Two folding carrying handles need a seat on top of a wafer cassette, and this part provides it while tying the two side plates together. Origin: middle of its underside, x towards the plates, z up; mm.
- Side plates: inner faces at x ±167. Each has a groove for y ±53, z 0 to 2.4, 3.2 deep.
- Plate screws: M5 at y ±29.5, z 6, reaching 9.5 past the inner faces.
- Handles: U loops of 8 mm rod, legs centred on y ±43, pivots at x ±30, z 7, grip 97 from the pivot. They fold outward and must lie below z 12, where the next cassette rests.
- Handle pins: 3 m6, 28 long, pressed in; the handles turn on them.
- Fingers must reach the folded grips.
- Load: 380 N upwards, shared by four pivots.
- Washed at 60 °C; 500 a year.

The same tray section runs from plate to plate, so I extrude it in 6061-T6, then mill, drill and anodise it. It is 106 wide and 12 high, with a 2 mm floor.

Each handle leg lies between a 4 mm rail and a 9 mm rib. They stand 15 mm apart, and the 28 mm pin reaches from the rail's outer face to the rib's inner one. The holes are reamed to 2.98 for the press fit. The ribs also have room for the M5 threads in their ends.

The folded grips cross the ribs, so I cut the ribs down to z 3 from x 92 to 142. The grips rest there with their tops at z 11, and fingers get 31 mm on the inner side. This is the weakest section: 190 N × 75 mm over about 300 mm³ gives some 48 MPa, well below yield.

At each end only the floor runs on, as a 3 mm tongue for the plate's groove.

The plates close the tray's ends, so with a plain floor it would hold water 10 mm deep after washing, about a quarter of a litre. Six 6 mm through holes in the floor, at x ±155 and y 0 and ±41.5, drain each channel at both ends. They lie beyond the cut-down ribs, where the bending moment is at most a fifth of the one above.

The model, in build123d:

```python
"""Bridge."""

from build123d import *

WIDTH = 358
PLATE = 12
INNER = WIDTH / 2 - PLATE
TAP_DRILL = {2.5: 2.05, 3: 2.5, 4: 3.3, 5: 4.2}
BRIDGE_W, BRIDGE_H, RAIL, BRIDGE_R = 106, 12, 4, 1
FLOOR = 2
RIB_W, RIB_Y, RIB_GAP = 9, 29.5, (92, 142)
DRAIN_D, DRAIN_X, DRAIN_Y = 6, 155, 41.5  # the plates close the tray's ends
TONGUE_L = 3
TONGUE_T = FLOOR
BRIDGE_SCREW = 5
BRIDGE_THREAD = 12
BRIDGE_DRILLED = 15
HANDLE_D = 8
PIVOT_X = 30
PIVOT_Z = 7
PIVOT_MOUTH = 4.4
PIVOT_HOLE = 2.98  # reamed under size, a press fit on the ISO 2338 m6 pin
REST = PIVOT_Z - HANDLE_D / 2  # the folded grips lie on what is left of the ribs
SIDES = (-1, 1)
ABOVE = (Align.CENTER, Align.CENTER, Align.MIN)


def rounded(outline):
    with BuildSketch(mode=Mode.PRIVATE) as shape:
        Polygon(*[corner[:2] for corner in outline], align=None)
        for u, v, radius in outline:
            if radius:
                fillet(shape.vertices().sort_by_distance((u, v, 0))[0], radius)
    return shape.sketch


def bridge_section():
    """The extruded tray: a floor, two rails and two ribs."""
    edge, rib_in, rib_out = BRIDGE_W / 2, RIB_Y - RIB_W / 2, RIB_Y + RIB_W / 2
    root = REST - FLOOR
    half = [(edge, 0, root), (edge, BRIDGE_H, BRIDGE_R), (edge - RAIL, BRIDGE_H, BRIDGE_R), (edge - RAIL, FLOOR, root),
            (rib_out, FLOOR, root), (rib_out, BRIDGE_H, BRIDGE_R), (rib_in, BRIDGE_H, BRIDGE_R), (rib_in, FLOOR, root)]
    return half + [(-y, z, radius) for y, z, radius in reversed(half)]


with BuildPart() as bridge:
    with BuildSketch(Plane.YZ):
        add(rounded(bridge_section()))
    extrude(amount=INNER + TONGUE_L, both=True)
    with Locations(*[(s * (INNER + TONGUE_L / 2), 0, TONGUE_T) for s in SIDES]):
        Box(TONGUE_L, BRIDGE_W, BRIDGE_H, align=ABOVE, mode=Mode.SUBTRACT)
    # the ribs give way to grips and fingers
    with Locations(*[(s * sum(RIB_GAP) / 2, t * RIB_Y, REST) for s in SIDES for t in SIDES]):
        Box(RIB_GAP[1] - RIB_GAP[0], RIB_W, BRIDGE_H, align=ABOVE, mode=Mode.SUBTRACT)
    # drain holes at both ends of each channel
    with Locations(*[(s * DRAIN_X, y, FLOOR) for s in SIDES for y in (-DRAIN_Y, 0, DRAIN_Y)]):
        Hole(DRAIN_D / 2)
    for s in SIDES:
        with Locations(*[Location((s * INNER, t * RIB_Y, BRIDGE_H / 2), (0, s * 90, 0)) for t in SIDES]):
            Hole(BRIDGE_SCREW / 2, BRIDGE_THREAD)
            Hole(TAP_DRILL[BRIDGE_SCREW] / 2, BRIDGE_DRILLED)
        with Locations(*[Location((t * PIVOT_X, s * BRIDGE_W / 2, PIVOT_Z), (-s * 90, 0, 0)) for t in SIDES]):
            CounterSinkHole(PIVOT_HOLE / 2, PIVOT_MOUTH / 2, BRIDGE_W / 2, 90)

result = bridge.part
```
